The mower's shell gets a contrasting U-shaped band round its bonnet, open to the rear. Millimetres; x sideways, y rearward from the rear axle, z from the ground; both sides alike.

The shell's surface there passes through:
- outer crease: (0,−409,168), (58,−407,167), (72,−396,160), (106,−384,147), (120,−375,143), (125,−359,146), (137,−250,173), (141,−183,189), (146,−119,203);
- inner crease: (0,−396,176), (42,−394,175), (58,−382,173), (70,−364,177), (76,−348,179), (79,−330,182), (88,−255,195), (96,−180,205), (104,−116,215);
- bonnet behind the nose: (0,−330,191), (40,−322,191);
- bonnet beside the arms' rear ends: (74,−172,212), (84,−114,219);
- rise behind the creases: (146,−106,219), (102,−98,219).

Seven sockets in the shell, 6.6 mm across, have 3 mm floors with 3.2 mm holes, reached from below. Their floors lie at (0,−374,170), (±98,−350,153), (±110,−240,174) and (±120,−135,196).

It carries no load but knocks, in full sun and rain. 30,000 a year. No fixing may show.

A second colour could be painted on, but a separate moulding in coloured ASA needs no masking, and a scratch shows the same colour.

The band follows the shell's surface 0.1 mm above it and is 2.5 mm thick, so the shell backs it against knocks. Its arms fill the room between the two creases and run 1 to 2 mm over the inner one, widening to 13 mm at y = −146. Their ends climb the rise behind the creases, to y = −101. At the nose it crosses the bonnet just behind the inner crease, about 36 mm wide.

Seven bosses, 6.2 mm across at their ends, drop into the shell's sockets and place the band. Each has a 2.3 mm pilot hole for a 2.9 mm thread-forming screw from below. A 9.5 mm screw passes the 3 mm floor and bites 6.5 mm. The pilot holes stop at the band's underside, so the full 2.5 mm remains over them and no hole shows from above. Sink marks would, though: at its root a boss is 6.6 mm across round a 2.1 mm hole, so its wall is (6.6 − 2.1) / 2 = 2.25 mm, 90% of the band's thickness, where about 60% is the usual limit. As drawn, the band therefore misses the need that no fixing shows. Before the mould is made, the band's underside needs a groove round each boss, 1.5 mm wide and 0.75 mm deep, and its face a grain, neither of which the model has yet; the first mouldings must show whether any mark is left.

All bosses point straight down and are drafted by 1°, so the part leaves a simple two-part mould. The band's own edges, up to about 4 mm high, lie along the mould's pull too, and upright they would scrape over their whole height. So they also have 1° of draft, narrowing upward: 0.07 mm in 4 mm.

The model, in build123d:

```python
"""Trim."""

import math
from functools import cache
from build123d import *

SMALL_BOSS_D = 6.2
SMALL_PILOT_D = 2.3
SHELL_LINES = [
    ((0, -448), (0, -438, 85), 0.35, 0.68, (0, -428, 93), 0.8, (0, -409, 168), (0, -396, 176), (0, -330, 191), (0, -237, 207), 0, 0),
    ((46, -446), (47, -436, 84), 0.35, 0.68, (45, -427, 92), 0.8, (58, -407, 167), (42, -394, 175), (26, -328, 191), (22, -237, 207), 20, 8),
    ((82, -441), (82, -435, 67), 0.35, 0.68, (69, -422, 77), (71, -404, 147), (72, -396, 160), (58, -382, 173), (40, -322, 191), (38, -237, 207), 20, 8),
    ((127, -427), (125, -421, 68), 0.35, 0.68, (109, -405, 79), (108, -391, 133), (106, -384, 147), (70, -364, 177), (48, -310, 192), (47, -237, 206), 22, 18),
    ((161, -396), (157, -391, 71), 0.35, 0.68, (124, -394, 87), (123, -381, 128), (120, -375, 143), (76, -348, 179), (52, -296, 195), (52, -234, 206), 22, 12),
    ((168, -356), (154, -360, 125), 0.5, 0.75, (128, -362, 139), 0.5, (125, -359, 146), (79, -330, 182), (55, -278, 198), (54, -226, 207), 20, 9),
    ((173, -255), (161, -255, 143), (145, -247, 159), (142, -249, 162), (138, -250, 166), 0.5, (137, -250, 173), (88, -255, 195), (62, -232, 205), (56, -205, 210), 20, 9),
    ((177, -195), (172, -195, 94), (150, -180, 106), (146, -182, 174), (142, -183, 180), 0.5, (141, -183, 189), (96, -180, 205), (74, -172, 212), (60, -160, 215), 20, 9),
    ((181, -127), (177, -123, 98), (153, -126, 108), (151, -121, 185), (147, -121, 191), 0.5, (146, -119, 203), (104, -116, 215), (84, -114, 219), (65, -112, 221), 4, 3),
    ((189, -120), (186.5, -117, 101), (186, -116, 114), (185, -113, 160), (184.5, -109, 178), 0.5, (184, -101, 201), (146, -106, 219), (102, -98, 219), (66, -96, 222), 4, 5),
    ((189, -70), (186.5, -70, 101), (186, -70, 114), (185, -70, 160), (184.5, -70, 178), 0.5, (184, -72, 217), (150, -74, 228), (100, -72, 222), (67, -70, 224), 20, 20),
    ((185, -10), (184, -10, 101), (184, -10, 114), (183, -10, 160), (183, -10, 178), 0.5, (182, -10, 222), (156, -15, 233), (98, -18, 226), (70, -20, 227), 40, 40),
    ((183, 58), (182, 57, 104), (182, 56, 116), (181, 55, 162), (181, 54, 180), 0.5, (180, 48, 221), (156, 46, 234), (96, 38, 228), (72, 28, 228), 14, 14),
    ((178, 123), (177, 120, 104), (177, 118, 126), (176, 109, 160), (176, 103, 178), 0.5, (175, 84, 207), (149, 79, 222), (92, 68, 224), (71, 48, 227), 8, 8),
    ((125, 146), (124, 144, 104), (123, 143, 128), (121, 137, 166), (119, 129, 185), 0.5, (116, 108, 207), (106, 89, 219), (76, 74, 224), (60, 53, 227), 30, 30),
    ((55, 152), (55, 150, 104), (55, 149, 128), (54, 142, 170), (53, 134, 188), 0.5, (52, 113, 208), (50, 92, 221), (42, 76, 226), (34, 54, 228), 30, 30),
    ((0, 153), (0, 151, 104), (0, 150, 128), (0, 143, 170), (0, 135, 188), 0.5, (0, 114, 208), (0, 93, 221), (0, 76, 226), (0, 54, 228), 0, 0),
]
LINE_BLENDS = (0, 1, 1, 4, 4, 2.5, 2.5, 5, 3.5, 14, 30, 2.5, 0)  # rim, the bead's two edges, the nine lines above, the opening's lip
SHOULDER, DECK_LINE, LIP, PATCH_ENDS = 8, 10, 12, (2, 5, 7, 10, 13)
BEAD_HEIGHT = 5
BEAD_STEP = 1.8
LIP_DEPTH = 9
RIM_Y, RIM_Z, RIM_RISE = -117, 70, 0.045
TRIM_GAP, TRIM_THICK = 0.1, 2.5
# The outline at z = 130, larger by what the edges' draft takes off between there and the shell's surface
TRIM_OUTLINE = [(0, -396.8), (38.7, -394.8), (50.9, -404.9), (72.2, -393.5), (104.2, -381.3), (118.3, -371.2), (123.4, -354.1), (135.8, -250.1), (140.1, -183.1), (145.4, -117.2), (99, -96.8), (85.5, -146), (93.6, -176.1), (84.8, -259.9), (75.1, -341.6), (63.6, -354.1), (0, -359)]
TRIM_SCREWS = [(0, -374, 170), *((s * x, y, z) for x, y, z in ((98, -350, 153), (110, -240, 174), (120, -135, 196)) for s in (1, -1))]  # x, y and the boss's end
CONSOLE_Z = 196


def slope(degrees):
    return math.tan(math.radians(degrees))


def peg(d, root, tip, draft=1.0, mode=Mode.ADD):
    """A drafted boss or pocket at each current location, d across at its tip."""
    radii = (d / 2 + abs(tip - root) * slope(draft), d / 2)
    with Locations((0, 0, (root + tip) / 2)):
        Cone(*(radii if tip > root else radii[::-1]), abs(tip - root), mode=mode)


def pilot(d, mouth, end):
    """A deep hole, drafted from its mouth."""
    peg(d - 2 * abs(end - mouth) * slope(0.6), mouth, end, 0.6, Mode.SUBTRACT)


def rim_height(y):
    return RIM_Z + RIM_RISE * (y - RIM_Y)


def outward(points, k):
    """The level direction that points out of a half outline at its corner k."""
    if k in (0, len(points) - 1):
        return Vector(0, 1 if k else -1, 0)
    ways = [Vector(b[1] - a[1], a[0] - b[0], 0).normalized() for a, b in (points[k - 1:k + 1], points[k:k + 2])]
    return (ways[0] + ways[1]).normalized()


@cache
def shell_net():
    """The corners of the shell's facets, station by station, with the bead at the rim and the lip of the opening."""
    net = []
    for k, (rim, *lines, _, _) in enumerate(SHELL_LINES):
        foot, out = Vector(*rim, rim_height(rim[1])), outward([row[0] for row in SHELL_LINES], k)
        points = [foot, foot + Vector(0, 0, BEAD_HEIGHT) - out * 0.3, foot + Vector(0, 0, BEAD_HEIGHT + BEAD_STEP) - out * BEAD_STEP]
        for j, p in enumerate(lines):
            before, after = (next((Vector(q) for q in some if isinstance(q, tuple)), None) for some in (lines[j::-1], lines[j:]))
            points.append(before if isinstance(p, tuple) else before + (after - before) * p)
        net.append([*points, points[-1] - Vector(0, 0, LIP_DEPTH) - outward([row[-3][:2] for row in SHELL_LINES], k) * 1.2])
    return net


@cache
def sunk_net(depth):
    """The same corners, with every facet moved inward by depth."""
    net, moved = shell_net(), []
    flip = lambda row: [Vector(-p.X, p.Y, p.Z) for p in row]
    rows = [flip(net[1]), *net, flip(net[-2])]
    for before, row, after in zip(rows, rows[1:], rows[2:]):
        moved.append([])
        for j, p in enumerate(row):
            ups = [b - a for a, b in zip(row[max(j - 1, 0):j + 1], row[max(j, 1):j + 2])]
            normals = [along.cross(up).normalized() for along in (p - before[j], after[j] - p) for up in ups]
            mean = sum(normals, Vector()).normalized()
            q = p - mean * (depth * len(normals) / sum(mean.dot(n) for n in normals))
            moved[-1].append(Vector(q.X, q.Y, rim_height(q.Y) if j == 0 else p.Z if j == LIP else q.Z))
    return moved


def share(a, b, blend):
    return min(blend / (b - a).length, 0.44)


def crease_curve(points, line):
    """One crease line through the stations: straight between them, and blended at each."""
    sizes = [row[line] for row in shell_net()]
    blends = [row[-2] if line < 3 else row[-1] if line <= SHOULDER else 100 if line == DECK_LINE else max(row[-1], 14) for row in SHELL_LINES]
    spans = [[points[0]]]
    for k, (a, b) in enumerate(zip(points, points[1:])):
        first, last = (share(*sizes[k:k + 2], blends[i]) for i in (k, k + 1))
        start = Vector(b.X * 0.3, a.Y, a.Z) if k == 0 else a + (b - a) * first
        end = Vector(a.X * 0.3, b.Y, b.Z) if k == len(points) - 2 else b + (a - b) * last
        spans[-1].append(start)
        if k in PATCH_ENDS:
            spans[-1].append((start + end) / 2)
            spans.append([(start + end) / 2])
        spans[-1] += [end, b]
    return Wire([Edge.make_bspline(poles, [0, 0, *range(len(poles) - 1), *[len(poles) - 2] * 2], 2) for poles in spans])


@cache
def skin_curves(depth):
    """For each crease line, the curves at the start, the middle and the end of its blend."""
    net, curves = sunk_net(depth), []
    for j, blend in enumerate(LINE_BLENDS):
        rows = [[row[j] for row in net]]
        if blend:
            low, high = ([row[j] + (row[i] - row[j]) * share(size[j], size[i], blend) for row, size in zip(net, shell_net())] for i in (j - 1, j + 1))
            rows = [low, [(a + b * 2 + c) / 4 for a, b, c in zip(low, rows[0], high)], high]
        curves.append([crease_curve(row, j) for row in rows])
    return curves


def band(*curves):
    """A facet between two curves, or a blend through three."""
    if len(curves) == 2:
        return [Face.make_surface_from_curves(a, b) for a, b in zip(*(curve.edges() for curve in curves))]
    return list(Shell.make_loft(curves).faces())


def half_face(curve):
    return [Face(Wire([*curve.edges(), Edge.make_line(curve @ 1, curve @ 0)]))]


def skin_faces(depth, first=0, last=LIP):
    """The left half of the skin between two crease lines: facets and the blends between them."""
    curves = skin_curves(depth)[first:last + 1]
    return sum([band(a[-1], b[0]) for a, b in zip(curves, curves[1:])] + [band(*c) for c in curves[1:-1]], [])


def sewn(half, more=()):
    """The solid that a left half of faces, its mirror image and some more faces enclose."""
    return Solid(Shell([*half, *(face.mirror(Plane.YZ) for face in half), *more]))


def skin_edges(outer, inner, first=0, last=LIP):
    a, b = skin_curves(outer), skin_curves(inner)
    return band(a[first][-1], b[first][-1]) + band(a[last][0], b[last][0])


@cache
def under_skin(depth):
    """All the room under the skin from that depth on, closed at the rim and below the opening."""
    curves = skin_curves(depth)
    floor = crease_curve([Vector(row[LIP].X * 0.8, row[LIP].Y * 0.9, CONSOLE_Z - LIP_DEPTH) for row in sunk_net(depth)], LIP)
    return sewn(skin_faces(depth) + band(curves[LIP][0], floor) + half_face(floor) + half_face(curves[0][0]))


def lining(depth, bosses):
    """The skin at that depth, with bosses grown on it."""
    faces = (under_skin(depth) - bosses).faces()
    floor, rim = faces.filter_by(GeomType.PLANE).sort_by(SortBy.AREA)[-2:]
    return [face for face in faces if face != rim and not set(face.edges()) & set(floor.edges())]


@cache
def make_trim():
    with BuildPart() as bosses:
        with Locations(*TRIM_SCREWS):
            peg(SMALL_BOSS_D, 30, 0)
            pilot(SMALL_PILOT_D, 0, 20)
    with BuildPart() as trim:
        add(sewn(skin_faces(-TRIM_GAP - TRIM_THICK) + skin_edges(-TRIM_GAP - TRIM_THICK, -TRIM_GAP), lining(-TRIM_GAP, bosses.part)))
        add(trim_room(), mode=Mode.INTERSECT)
    return trim.part


def trim_edges(z):
    """The left half of the band's outline at that height, with round corners and 1 degree of draft from z = 130 upward."""
    half, inset = TRIM_OUTLINE, (z - 130) * slope(1)
    ways = [Vector(b[1] - a[1], a[0] - b[0], 0).normalized() for a, b in zip(half, half[1:])]
    start, end = (Vector(half[k][0], half[k][1] - inset / ways[k].Y, z) for k in (0, -1))
    edges = []
    for k, (a, b) in enumerate(zip(ways, ways[1:]), 1):
        out, r = outward(half, k), math.copysign(6, a.cross(b).Z)  # below zero in a hollow corner
        centre = Vector(*half[k], z) - out * (r / out.dot(a))
        arc = [centre + way * (r - inset) for way in (a, out, b)]
        edges += [Edge.make_line(start, arc[0]), Edge.make_three_point_arc(*arc)]
        start = arc[2]
    return [*edges, Edge.make_line(start, end)]


def trim_room():
    """The room within the band's edges, which narrows upward so that they leave the mould."""
    low, top = trim_edges(130), trim_edges(240)
    ends = [Face(Wire([*edges, Edge.make_line(edges[-1] @ 1, edges[0] @ 0)])) for edges in (low, top)]
    return sewn([*(Face.make_surface_from_curves(a, b) for a, b in zip(low, top)), *ends])


result = make_trim()
```
